A laser cutter's electrical bay lies beside its scrap hopper, and the space under the hopper is open to the floor. A wall between them keeps lint and fingers out of the bay.

Datum: the centre line of the lower frame tube, at mid-length.

- The lower tube is 40 mm high. Three M5 threads face the hopper, at mid-length and 450 mm either way. Their heads stand 1.5 mm proud of the tube.
- The upper tube's underside is 407 mm up. It has three M4 threads at the same places along it, opening downward, 9.5 mm toward the hopper from the lower threads' heads. The hopper's end walls reach below this tube, 18.5 mm toward the hopper from those heads.
- Cross tubes at front and rear leave 1,297 mm.
- The wall goes in last, from below, by one person, and comes out the same way for repairs.
- The frame is welded in a jig, then painted.
- No load but handling. Exposed metal must be earthed.
- 200 a year.

The wall goes in last and from below, so it has to be one light piece with every screw on the hopper's side. Sheet of 1.2 mm, laser cut and folded once, weighs 5.4 kg and can be swung up by one person.

It is 1,295 mm long, 1 mm clear of each cross tube. It stands 427 mm high, from the lower edge of the lower tube to the underside of the upper one. There an 18 mm flange turns toward the hopper and takes the three M4 screws from below. The three M5 screws go straight through the face into the lower tube. The flange also stiffens the long top edge. No other edge is folded, so nothing catches on the tubes on the way in.

The M5 holes are 7 mm wide, with a plain zinc-plated M5 washer under each head. With the flange against the upper tube, only they can take up an error in height. In a welded frame the 407 mm from the lower threads up to that tube can be 1 mm out. Holes of 5.5 mm would give only 0.25 mm either way; 7 mm gives 1 mm.

Galvanised DX51D needs no paint. Its bare zinc also makes contact under the screw heads and washers. The frame is painted, so the screws earth the wall only through their threads. All six threads must be plugged while the frame is coated, or the wall may be left without an earth.

The part in build123d (millimetres):

```python
"""Bay partition. It shuts the electrical bay off from the open underside.

The origin lies level with the lower tube's centre line, at mid-length, but on the heads of its threads: 21.5 toward the hopper, which is toward -x.
"""

from build123d import *

T = 1.5  # skins and doors; sheet is bent on an inside radius of its thickness unless another is given
DEPTH = 1380
Z_BASE = 385
Z_DECK = 855
TUBE = 40
Z_LOW = Z_BASE + T + TUBE / 2
Z_HIGH = Z_DECK - T - TUBE / 2
X_BAY = 940
SIDE_LENGTH = DEPTH - 2 * T
CROSS_LENGTH = SIDE_LENGTH - 2 * TUBE
UPRIGHT_LENGTH = Z_HIGH - Z_LOW - TUBE
RIVET_RISE = 1.5
X_PARTITION, X_PARTITION_SCREW = X_BAY - TUBE / 2 - RIVET_RISE, 909
PARTITION_T, PARTITION_SCREWS, PARTITION_FLANGE = 1.2, (-450, 0, 450), 18
PARTITION_HOLE = 7  # for M5 with washers: the welded frame's height can be 1 mm out
CLEAR = {3: 3.4, 4: 4.5, 5: 5.5, 6: 6.6, 8: 9}
RIGHT = (1, 0, 0)
LEFT = (-1, 0, 0)
FORE = (0, -1, 0)
UP = (0, 0, 1)
DOWN = (0, 0, -1)
CUT = Mode.SUBTRACT


def front_view(y=0, x0=0, z0=0):
    """A plane of x and z; it extrudes toward the front."""
    return Plane((-x0, y, -z0), x_dir=RIGHT, z_dir=FORE)


def facing(point, way, x=None):
    return Plane(point, x_dir=x, z_dir=way).location


def rods(d, length, points, way=UP, mode=Mode.ADD):
    with Locations(*[facing(p, way) for p in points]):
        Cylinder(d / 2, length, align=(Align.CENTER, Align.CENTER, Align.MIN), mode=mode)


def bores(d, depth, points, way=DOWN):
    rods(d, depth, points, way, CUT)


def folded(points, t=T, radius=None):
    """The section of a bent sheet: one face runs through the corner points, and the metal lies to its left."""
    inside = radius or t
    corners = [Vector(*p) for p in points]
    ways = [(b - a).normalized() for a, b in zip(corners, corners[1:])]
    lefts = [Vector(-w.Y, w.X) for w in ways]
    edges = [Edge.make_line(corners[k], corners[k] + lefts[k] * t) for k in (0, -1)]
    for shift in (0, t):
        last = corners[0] + lefts[0] * shift
        for corner, a, b, m, n in zip(corners[1:], ways, ways[1:], lefts, lefts[1:]):
            r = inside + t if a.cross(b).Z > 0 else -inside
            centre = corner + (m + n) * (r / (1 + m.dot(n)))
            arc = [centre - d * (r - shift) for d in (m, (m + n).normalized(), n)]
            edges += [Edge.make_line(last, arc[0]), Edge.make_three_point_arc(*arc)]
            last = arc[2]
        edges.append(Edge.make_line(last, corners[-1] + lefts[-1] * shift))
    add(Face(Wire.combine(edges)[0]))


def flange(plane, points, length, t=T, radius=None):
    with BuildSketch(plane) as section:
        folded(points, t, radius)
    extrude(section.sketch, length, dir=plane.z_dir)


with BuildPart() as wall:
    flange(front_view(CROSS_LENGTH / 2 - 1), [(0, -TUBE / 2), (0, UPRIGHT_LENGTH + TUBE / 2), (-PARTITION_FLANGE, UPRIGHT_LENGTH + TUBE / 2)], CROSS_LENGTH - 2, PARTITION_T)
    bores(PARTITION_HOLE, T, [(0, y, 0) for y in PARTITION_SCREWS], LEFT)
    bores(CLEAR[4], T, [(X_PARTITION_SCREW - X_PARTITION, y, UPRIGHT_LENGTH + TUBE / 2) for y in PARTITION_SCREWS])

result = wall.part
```
